To float level, a small ROV needs about 0.5 kg low under its belly, with the centre of that mass 30 mm forward of the middle of a four-screw pattern. The M4 screws stand 22 mm apart across and 52 mm apart fore and aft, and run up through a flat plastic sheet into the aluminium hull. Insulating bushes, 6 mm in the body, 8 long, with 10 mm flanges, go on the screws. The flat is 56 mm wide and reaches 108 mm forward of the pattern's middle, less a notch 16 mm deep in its front edge, with 30 mm free below; the weight lives in salt water, comes off when a payload is carried, and is needed 60 times a year.

This piece is only mass in the right place, so it should be stock bar with the least work. I take 316 stainless flat bar, 50 × 10 mm, sawn to 124 mm: 50 × 124 × 10 mm³, less the holes, at 8 g/cm³ gives 0.49 kg.

The bar fits the flat's width and hangs only 10 mm down. To bring its centre 30 mm forward, the holes are not in the middle: the pairs lie 4 and 56 mm aft of the bar's centre.

Steel joined to an aluminium hull in salt water would eat the hull. The holes are therefore 6.2 mm, to take the insulating bushes, and the screws never touch the bar. The bushes' bodies are 2 mm shorter than the bar is thick, so their flanges clamp it firmly. The edges are tumbled, and the bar is painted.

The model, in CadQuery:

```python
"""Keel weight, built about the bar's own centre, with y aft; CRADLE_Y and KEEL_Y count from the hull's front end."""

import cadquery as cq

CRADLE_Y = (34, 86, 196)
CRADLE_SCREW_X = 11
KEEL_W, KEEL_T, KEEL_Y = 50, 10, (-32, 92)  # trims the vehicle level; a payload takes its place and its four screws
KEEL_BORE = 6.2
CRADLE_HOLES = [(side * CRADLE_SCREW_X, y) for y in CRADLE_Y for side in (-1, 1)]
KEEL_HOLES = [(x, y - sum(KEEL_Y) / 2) for x, y in CRADLE_HOLES[:4]]

weight = (
    cq.Workplane("XY")
    .box(KEEL_W, KEEL_Y[1] - KEEL_Y[0], KEEL_T)
    .faces(">Z")
    .workplane(origin=(0, 0, 0))
    .pushPoints(KEEL_HOLES)
    .hole(KEEL_BORE)
)

result = weight
```
